A row of magnets on a linear motor track, already cast level in resin, needs a skin that keeps chips and oil off it without weakening the field. Measured from the steel face behind the magnets, the resin block stands 7.35 mm high; it is 45.5 mm wide and 944.4 mm long, its long edges are rounded to 0.4 mm, and its ends slant by 5.6° from square. A coil passes 9.0 mm from the same steel face and may wander 0.3 mm toward it, tracks follow each other every 945 mm, and 1,000 skins are needed a year.

Every tenth of a millimetre here widens the magnetic gap, so the skin is 0.2 mm stainless 304. It is non-magnetic and doesn't short the poles. Its face lies 7.6 mm off the steel, which leaves the coil 1.4 mm, or 1.1 mm at its worst.

Both long edges are folded down over the resin. They locate the skin and leave no long edge on the front for a chip to lift. The inside is 45.6 mm wide, so a glue line of 0.05 mm remains all round, and the inner bend radius of 0.4 mm follows the resin's edge. The folds end 0.3 mm short of the steel, so the face beds on the glue and not on the edges.

The blank is laser cut, which gives the slanted ends without a die, then folded on a brake. At 944.4 mm long it stays clear of the next track's skin.

The model, in CadQuery:

```python
"""Magnet cover. Glued over the cured track resin, which locates it by its folded edges."""

import math
import cadquery as cq

POLE_PITCH = 22.5
POLES = 42
TRACK_L = POLES * POLE_PITCH
SKEW = 5.6  # of the ends; the magnets follow it against cogging
COVER_L = TRACK_L - 0.6
COVER_H = 46
COVER_T = 0.2
COVER_R = 0.4
COVER_LIFT = 0.3  # the folded edges end short of the yoke
COVER_DEPTH = 7.6
TAN_SKEW = math.tan(math.radians(SKEW))


def slanted_outline(length, low, high):
    """Side view of a track piece, with heights counted from the magnets' middle."""
    return [(side * length / 2 - z * TAN_SKEW, z) for side, z in ((-1, low), (1, low), (1, high), (-1, high))]


def channel(depth, height, radius, start):
    """Bar with the section of the magnet row from `start` off the yoke, rounded at its face."""
    return (
        cq.Workplane("YZ")
        .moveTo((start + depth) / 2, 0)
        .rect(depth - start, height)
        .extrude(TRACK_L, both=True)
        .edges("|X and >Y")
        .fillet(radius)
    )


outside = channel(COVER_DEPTH, COVER_H, COVER_R + COVER_T, COVER_LIFT)
inside = channel(COVER_DEPTH - COVER_T, COVER_H - 2 * COVER_T, COVER_R, 0)
outline = (
    cq.Workplane("XZ")
    .polyline(slanted_outline(COVER_L, -COVER_H, COVER_H))
    .close()
    .extrude(-COVER_H)
)
cover = outside.cut(inside).intersect(outline)

result = cover
```
